Two of these blocks hold the ends of a fixed 16 mm steel shaft on which a rover's differential gears idle, and each stands on a 25 mm wide beam with a shim of about 1 mm at each bolt, its foot 12 mm below the shaft's axis. From that axis and the block's middle: two M6 bolts come up from the beam at 25 mm to either side; side plates close on the block's ends, 50 mm to either side, each with an M6 screw 9 mm above the axis and a 5 mm dowel 6 mm below it; and a light hood stands 18 mm above the axis, with an M4 screw 14 mm to one side. A gear's thrust washer, 26 mm across, runs against the inner face, 12.5 mm from the block's mid-plane, and the shaft presses up or down with 1,100 N. Two a year.

Every face that matters is flat and square, so the block is 25 × 30 mm flat bar in 6061, sawn and then faced to 100 mm on the mill. Its width matches the beam, and its bar face serves the thrust washer as it is. The holes in the ends are set out 12.5 mm from that face, not from the bar's middle: the bar's width can be off by 0.1 mm or more, and with the gear in its right place the washer has only 0.05 mm to spare.

The gears mesh properly only if shaft and side plates stay true to each other. Each end is therefore faced, reamed for its dowel and tapped in one set-up: the dowel places, the M6 screw pulls. The shaft's hole is reamed to 16 mm right through, where 1,100 N over 16 × 25 mm is under 3 MPa. An M5 set screw from the top stops the shaft from turning or creeping.

The threads from below and from the ends are both 16 mm deep. They end close to each other, so their drilling depths have to be kept.

CAD program (build123d, mm):

```python
"""Cross block. The origin is the block's middle, 3 mm above the shaft's axis; x runs along the block, y along the shaft, z up."""

from collections import namedtuple
from itertools import groupby
from build123d import *

X, Y, Z = Vector(1, 0, 0), Vector(0, 1, 0), Vector(0, 0, 1)
BOTH = (1, -1)
PITCH = {3: 0.5, 4: 0.7, 5: 0.8, 6: 1, 8: 1.25, 12: 1, 16: 1.5}  # metric threads: coarse up to M8, fine for M12 and M16
TIGHT = 0.02
Bore = namedtuple("Bore", "at along d depth thread sink ream", defaults=(0, 0, False))
Bearing = namedtuple("Bearing", "bore outside width")


def tapped(at, along, d, thread):
    """A blind tapped hole, drilled three pitches deeper than its thread."""
    return Bore(at, along, d, thread + 3 * PITCH[d], thread)


def tapped_through(at, along, d, wall):
    return Bore(at, along, d, wall, wall)


ROCKER_BEARING = Bearing(20, 42, 12)  # 6004
PIVOT_Z = 538
TRAY_Z = 500
TUBE = 25
DECK_Z = TRAY_Z + TUBE
SHIM = (TUBE, 16, 1)
SEAT_Z = DECK_Z + SHIM[2]
SIDE_GEAR_BACK = 54
BLOCK_THICK = 16
BLOCK_SOLE = SEAT_Z - PIVOT_Z
BLOCK_SHOULDER = BLOCK_THICK - ROCKER_BEARING.width
INNER_SEAT = SIDE_GEAR_BACK
CROSS_D = 16
CROSS_BLOCK = (2 * (INNER_SEAT - BLOCK_SHOULDER), TUBE, 30)
CROSS_BOLTS = (-25, 25)
CROSS_AXIS = -BLOCK_SOLE - CROSS_BLOCK[2] / 2
FRAME_DOWEL, FRAME_DOWEL_IN, FRAME_DOWEL_Z, FRAME_SCREW_Z = 5, 10, -6, 9  # diameter, depth in the block, and the heights of dowel and screw over the shaft's axis
HOOD_SCREW = 14
CROSS_BLOCK_HOLES = [Bore((0, -TUBE / 2, CROSS_AXIS), Y, CROSS_D, TUBE, ream=True),
                     tapped_through((0, 0, CROSS_BLOCK[2] / 2), -Z, 5, CROSS_BLOCK[2] / 2 - CROSS_AXIS - CROSS_D / 2 + 1),
                     tapped((HOOD_SCREW, 0, CROSS_BLOCK[2] / 2), -Z, 4, 8),
                     *(tapped((x, 0, -CROSS_BLOCK[2] / 2), Z, 6, 16) for x in CROSS_BOLTS)]
CROSS_END_HOLES = [*(tapped((s * CROSS_BLOCK[0] / 2, 0, CROSS_AXIS + FRAME_SCREW_Z), -s * X, 6, 16) for s in BOTH),
                   *(Bore((s * CROSS_BLOCK[0] / 2, 0, CROSS_AXIS + FRAME_DOWEL_Z), -s * X, FRAME_DOWEL - TIGHT, FRAME_DOWEL_IN + 1, ream=True) for s in BOTH)]
CUT = Mode.SUBTRACT
BASE = (Align.CENTER, Align.CENTER, Align.MIN)


def drill(bores):
    """Drilled, tapped, reamed and countersunk holes."""
    for (d, depth, thread, sink, _), alike in groupby(bores, key=lambda b: b[2:]):
        core = d - PITCH[d] if thread else d
        mouths = [Plane(b.at, z_dir=b.along) for b in alike]
        with Locations(*mouths):
            Cylinder(core / 2, depth, align=BASE, mode=CUT)
            if thread:
                Cylinder(d / 2, thread, align=BASE, mode=CUT)
            if sink:
                Cone(sink / 2, 0, sink / 2, align=BASE, mode=CUT)
        with Locations(*(m.offset(depth) for m in mouths)):
            Cone(core / 2, 0, 0.3 * core, align=BASE, mode=CUT)


with BuildPart() as cross_block:
    Box(*CROSS_BLOCK)
    drill(CROSS_BLOCK_HOLES + CROSS_END_HOLES)

result = cross_block.part
```
